An open-topped control box, 670 mm wide and 420 mm deep over its 2 mm walls, needs a flat seat round its top for a gasket 20 mm wide, which the cover squeezes from 3 to 2 mm for IP54. The cover is held by M5 screws into press-in nuts that need 6.4 mm holes. A mounting plate, 620 mm wide, must drop in from above and reaches to 395 mm behind the box's front face. The box is a drawer: when it is right out, a sensor hood 60 mm wide stands over its rear edge, centred 150 mm to one side of the middle. On the same side the grip of the brake's release handle, 70 mm long and centred 330 mm from the middle, reaches 11 mm in over that edge. A straight screwdriver must still reach every screw. Dusty hall; 60 a year.

Width is caught between gasket and mounting plate. A frame 22 mm wide carries the gasket and leaves an opening of 626 x 376 mm, which the plate passes with 3 mm to spare at the sides and the back.

Twelve holes lie 12 mm in from the outer edge, never more than 200 mm apart, so the cover can't bow up between them and let the gasket go slack. Along front and back they stand in the middle, at 200 mm to either side and in the corners. An even spacing would put one near 160 mm, right under the hood; at 200 mm a driver passes its side by 20 mm. One more screw holds the middle of each short side.

Both rear corner holes lie 20 mm from the rear edge, still 12 mm from the sides. At 12 mm from the rear edge the screw by the release handle couldn't be reached straight: the grip reaches 11 mm in, so a driver's 6 mm blade would foul it by 2 mm. At 20 mm the blade clears the grip by 6 mm. The designers of the gasket and the cover are asked to put their rear corner holes in the same places.

It is 2 mm DC01 like the walls, for an even seam weld, and laser cut in one piece so that the gasket crosses no joint.

CAD program (CadQuery, mm):

```python
"""Cabinet rim."""

import math
import cadquery as cq

SHEET_T = 2
CABINET_W = 670
CABINET_DEEP = 420
RIM_W = 22
RIM_SCREW = 12
REAR_CORNER_SCREW = 20  # from the rear edge, so that a driver clears the grip of the brake's release handle
COVER_SCREW_X = (0, 200, CABINET_W / 2 - RIM_SCREW)  # with the drawer out, a driver comes down beside the rear sensor's hood
COVER_SCREWS = [(math.copysign(COVER_SCREW_X[abs(i)], i), (CABINET_DEEP / 2 - RIM_SCREW) * j - CABINET_DEEP / 2 + (REAR_CORNER_SCREW - RIM_SCREW) * (j < 0 and abs(i) == 2)) for i in range(-2, 3) for j in (-1, 0, 1) if j or abs(i) == 2]
CLINCH_HOLE = 6.4
thickness = SHEET_T
hole = CLINCH_HOLE
inset = 0

opening = (
    cq.Workplane("XY")
    .center(0, -CABINET_DEEP / 2)
    .rect(CABINET_W - 2 * RIM_W, CABINET_DEEP - 2 * RIM_W)
    .extrude(thickness)
    .edges("|Z")
    .fillet(SHEET_T)
)
screw_holes = cq.Workplane("XY").pushPoints(COVER_SCREWS).circle(hole / 2).extrude(thickness)

frame = (
    cq.Workplane("XY")
    .center(0, -CABINET_DEEP / 2)
    .rect(CABINET_W - 2 * inset, CABINET_DEEP - 2 * inset)
    .extrude(thickness)
    .cut(opening)
    .cut(screw_holes)
)

result = frame
```
